- Two of these sit side by side in a robot's wrist head. Each holds a short gear shaft, so that shaft, bearings and gears go in as one unit, by hand.
- Zero is the machined floor round the head's 50 mm bore, faced to 80 mm across. Minus is into the head.
- Two ball bearings, 15 × 32 × 9 mm, lie at −42 to −33 and −3 to +6.
- A gear 104 mm across turns above the floor, its near face at +11. It has four 12 mm holes on a 64 mm circle, through which screws can be put in and driven.
- In one of the two places the head's bore is only 20 mm deep. Beyond it the part's outside carries the 50 mm bore of a wrist bearing at −42 to −30 and a seal lip at −29 to −22.
- That wrist bearing may load it with 6.5 kN.
- Greased. 800 a year.

One piece has to fit both places, so the harder one sets it: a round journal that reaches 22 mm past its support and carries a bearing and a seal. I turn it in C45 and grind the outside to 49.98 mm. That slips into the head by hand and gives the lip a smooth track. At the edge of the head's bore 6.5 kN bends it with about 9 MPa.

Inside it is bored from both ends. Each 31.988 mm seat presses lightly on its bearing, and the 28 mm bore between them leaves a shoulder for both.

A 76 mm flange stops it on the floor, with four M5 screws on a 64 mm circle. It is bedded in flange sealant, as a fit that slips in by hand does not hold grease. The flange is 5 mm thick and the screw heads stand 5 mm high, which leaves 1 mm under the turning gear.

The model, in FreeCAD:

```python
"""Cross sleeve. Z points out of the head, and the head's floor, the brief's zero, lies on z = 81."""

import math
import FreeCAD as App
import Part
from FreeCAD import Vector

SLIP = 0.04
LEAD_IN = 0.5
JOURNAL = 0.012  # a bearing's seat is bored so much smaller than the bearing
CLEARANCE = {3: 3.4, 4: 4.5, 5: 5.5, 6: 6.6, 8: 9, 10: 11, 12: 13.5, 16: 17.5}  # ISO 273, medium


def spaced(count, first=0):
    return [first + 360 * k / count for k in range(count)]


def ring(radius, angles, z=0):
    return [Vector(radius * math.cos(math.radians(a)), radius * math.sin(math.radians(a)), z) for a in angles]


BEARINGS = {"6002": (15, 32, 9)}  # ISO 15
SIDE_FLOOR = 81
SLEEVE_FLANGE = (76, 5)  # each cartridge slips in by hand; its screws pass through holes in its gear
SLEEVE_SCREWS = ring(32, spaced(4, 45), SIDE_FLOOR + SLEEVE_FLANGE[1])
SLEEVE_D = 50
SLEEVE_Z = (39, 87)


def boss(place, d, depth):
    """A round body whose face lies at place, and which reaches depth behind it."""
    return Part.makeCylinder(d / 2, depth, place - Vector(0, 0, depth))


def spun(profile):
    """The body of a (radius, z) outline about Z."""
    points = [Vector(r, 0, z) for r, z in profile]
    face = Part.Face(Part.makePolygon(points + points[:1]))
    return face.revolve(Vector(0, 0, 0), Vector(0, 0, 1), 360)


def steps(start, *lands, inside=False, lead=LEAD_IN):
    """One side of a turned section from z = start, through (diameter, up to z) lands, with a chamfer on each edge that stands out."""
    way, points = -1 if inside else 1, []
    for k, (d, end) in enumerate(lands):
        r = d / 2
        drops = [min(lead, way * (r - lands[j][0] / 2)) if 0 <= j < len(lands) else lead for j in (k - 1, k + 1)]
        first, last = (drop if drop > 0.2 else 0 for drop in drops)
        if first:
            points.append((r - way * first, start))
        points += [(r, start + first), (r, end - last)]
        if last:
            points.append((r - way * last, end))
        start = end
    return points


def bore(start, *lands):
    return steps(start, *lands, inside=True)


CROSS_BEARINGS = (SLEEVE_Z[0], SLEEVE_Z[1] - BEARINGS["6002"][2])
CROSS_SEAT = BEARINGS["6002"][1] - JOURNAL  # a light press fit round the bearings
CROSS_SLEEVE = (steps(SLEEVE_Z[0], (SLEEVE_D - SLIP / 2, SIDE_FLOOR), (SLEEVE_FLANGE[0], SIDE_FLOOR + SLEEVE_FLANGE[1]), (44, SLEEVE_Z[1]))
                + bore(SLEEVE_Z[0], (CROSS_SEAT, SLEEVE_Z[0] + BEARINGS["6002"][2]), (28, CROSS_BEARINGS[1]), (CROSS_SEAT, SLEEVE_Z[1]))[::-1])
holes = [boss(seat, CLEARANCE[5], SLEEVE_FLANGE[1]) for seat in SLEEVE_SCREWS]

result = spun(CROSS_SLEEVE).cut(holes)
Part.show(result)
```
